- Tells a vial gripper whether it holds a vial: the vial's cap pushes this part up, and a magnet on it passes a Hall switch.
- Heights from the top of its guide, an upright acetal bore 4.6 mm across and 22 mm long, 7.3 mm across outside.
- It drops back by its own weight, without a spring.
- Switch level: 4 mm. The magnet's top is level with it when the claw is empty.
- A carried vial lifts the part 2.0 mm; a vial snapping in, 2.6 mm. Allow at least 4 mm before a stop.
- Magnet: 3 mm across, 1 mm thick, glued in.
- Below the guide a plastic foot is pressed on. It has a bore 3.0 mm across and 5 mm deep, and its 5.9 mm collar can serve as the upper stop.
- Another magnet sits 9.3 mm to one side.
- Fitted from above; no oil. 3,000 a year.

With no spring, weight has to bring the feeler down, so it is solid steel: about 560 mm³, or 4.5 g. A plastic one would weigh less than a fifth of that. I choose 303 stainless because it is hardly magnetic, and the magnet beside it would pull an ordinary steel against the guide.

The stem is 4.5 mm across, 0.1 mm less than the bore. Over 22 mm of guide it can lean only about a quarter of a degree, so it does not jam.

A 6 mm head rests on the guide and sets the lower position. It is 4 mm high, which puts the magnet, in a pocket 3.1 mm across and 1 mm deep in its top, level with the switch.

The stem runs 26.4 mm down from the head. The foot's collar therefore meets the guide after 4.4 mm. Below it a spigot, 3.08 mm across and 4.5 mm long, presses into the foot's bore and leaves 0.5 mm free at the bottom.

All of it is round, so it is turned from bar.

The part in FreeCAD (millimetres):

```python
"""Feeler. Its head carries the magnet for the vial sensor, which is read with the gripper at the top; its spigot is knurled."""

import FreeCAD as App
import Part
from FreeCAD import Vector

FEELER_D = 4.5
FEELER_GUIDE = 22
FEELER_TRAVEL = 4.4
FEELER_TOP = 4
MAGNET_POCKET = 3.1


def turned(points):
    """Revolves a profile of (radius, height) about Z."""
    wire = Part.makePolygon([Vector(r, 0, z) for r, z in points + points[:1]])
    return Part.Face(wire).revolve(Vector(0, 0, 0), Vector(0, 0, 1), 360)


SPIGOT_D = 3.08
SPIGOT_L = 4.5
COLLAR_Z = -FEELER_GUIDE - FEELER_TRAVEL
FEELER_PROFILE = [(0, COLLAR_Z - SPIGOT_L), (1.2, COLLAR_Z - SPIGOT_L), (SPIGOT_D / 2, COLLAR_Z - SPIGOT_L + 0.5), (SPIGOT_D / 2, COLLAR_Z), (FEELER_D / 2, COLLAR_Z),
                  (FEELER_D / 2, 0), (3, 0), (3, FEELER_TOP - 0.3), (2.7, FEELER_TOP), (0, FEELER_TOP)]

feeler = turned(FEELER_PROFILE)
feeler = feeler.cut(Part.makeCylinder(MAGNET_POCKET / 2, 1, Vector(0, 0, FEELER_TOP - 1)))

result = feeler
Part.show(result)
```
